A pipette's push button is pressed to dispense and turned to set the volume. This piece joins it to the plunger rod. Heights count from the shoulder on top of the rod's Ø4.45 mm stem.

- Above the shoulder the rod is a 3.4 mm square, its corners rounded to the stem's Ø4.45 mm, up to 4 mm, then a Ø3.3 mm peg up to 11 mm. The peg has a Ø2.6 mm neck from 8.8 to 10 mm, with a sloping upper flank.
- The push button is ABS and stays on this piece for good. Its inner ring, Ø11.4 mm inside and Ø14 mm outside, starts at 4.4 mm. Its roof is at 11.4 mm.
- The thumb presses with up to 40 N. Setting takes up to 60 N mm.
- Service staff pull the button off by hand, with about 30 N, and push it back on.
- Make 10,000 a year.

Three jobs get three features. The foot stands on the rod's shoulder and takes the 40 N at about 12 MPa. A square hole, 3.44 mm at its tightest, takes the setting torque. Four fingers snap into the peg's neck and hold against lifting.

Each finger is 1.2 mm thick at its root and reaches up to 10 mm. Passing the peg bends it 0.32 mm. Over 5.7 mm that strains the root by 1.5 × 1.2 × 0.32/5.7² = 1.8%, which ABS takes for occasional service. Seated, the barbs clear the neck by 0.03 mm, so they don't creep. The neck's sloping flank lets them ride out again.

ABS also welds to the ABS button. A Ø11.36 mm spigot centres in its ring, and a shoulder at 4.4 mm meets the ring's edge. The weld is ultrasonic, and a flat shoulder would touch the ring over some 52 mm², with no energy director to start the melt. So the shoulder has a pointed ridge all round, 0.3 mm high and 0.6 mm wide, at Ø12.7 mm, the middle of the ring's edge. Welding melts it down to a film of about 0.07 mm. The piece is injection moulded, with a groove between spigot and middle to keep the walls even.

The part in CadQuery (millimetres):

```python
"""Button hub."""

import math

import cadquery as cq

DRAFT = 0.6
SQUARE = 3.4
SQUARE_L = 4
CATCH_D = 2.6
CATCH_Z = 10
CATCH_L = 1.2
SOCKET, SOCKET_R, FINGER_W, FINGER_T, FINGER_LEAN = SQUARE + 0.04, 0.4, 2.3, 1.2, 4
BUTTON_Z = 121.3
RIB_SETBACK = 0.6
HUB_Z, HUB_D, HUB_SPIGOT = 117.5, 14, 11.4
HUB_SHOULDER = BUTTON_Z + RIB_SETBACK - HUB_Z
RIDGE_D, RIDGE_W, RIDGE_H = (HUB_SPIGOT + HUB_D) / 2, 0.6, 0.3  # energy director, which melts to weld the button's ring

# The cone under the button; a piece of its own so that both are cored
# Its square hole stands on the rod's shoulders, and four fingers snap into the peg's neck; it pulls off by hand
rim, flat, barb = HUB_SHOULDER, SOCKET / 2, CATCH_D / 2 + 0.03
tip_w = FINGER_W - 2 * (CATCH_Z - SQUARE_L) * math.tan(math.radians(FINGER_LEAN))
finger = (
    cq.Workplane("XZ")
    .polyline([(flat, SQUARE_L), (flat + FINGER_T, SQUARE_L), (flat + FINGER_T - 0.3, CATCH_Z), (barb, CATCH_Z), (barb, CATCH_Z - 0.3), (flat - 0.05, CATCH_Z - CATCH_L)])
    .close()
    .extrude(FINGER_W / 2, both=True)
    .intersect(
        cq.Workplane("YZ")
        .polyline([(-FINGER_W / 2, SQUARE_L), (FINGER_W / 2, SQUARE_L), (tip_w / 2, CATCH_Z), (-tip_w / 2, CATCH_Z)])
        .close()
        .extrude(HUB_D / 2)
    )
)

socket = (
    cq.Workplane("YX", origin=(0, 0, SQUARE_L))
    .placeSketch(cq.Sketch().rect(SOCKET, SOCKET).vertices().fillet(SOCKET_R))
    .extrude(SQUARE_L, taper=-DRAFT)
)

hub = (
    cq.Workplane("XZ")
    .polyline([(0, 0), (3.2, 0), (HUB_D / 2, rim - 1.4), (HUB_D / 2, rim),
               ((RIDGE_D + RIDGE_W) / 2, rim), (RIDGE_D / 2, rim + RIDGE_H), ((RIDGE_D - RIDGE_W) / 2, rim),
               (HUB_SPIGOT / 2 - 0.02, rim), (HUB_SPIGOT / 2 - 0.06, rim + 2), (4.7, rim + 2), (4.65, rim - 1),
               (3.6, rim - 1.9), (3.55, SQUARE_L), (0, SQUARE_L)])
    .close()
    .revolve(360, (0, 0, 0), (0, 1, 0))
    .cut(socket)
)
for i in range(4):
    hub = hub.union(finger.rotate((0, 0, 0), (0, 0, 1), 90 * i))

result = hub
```
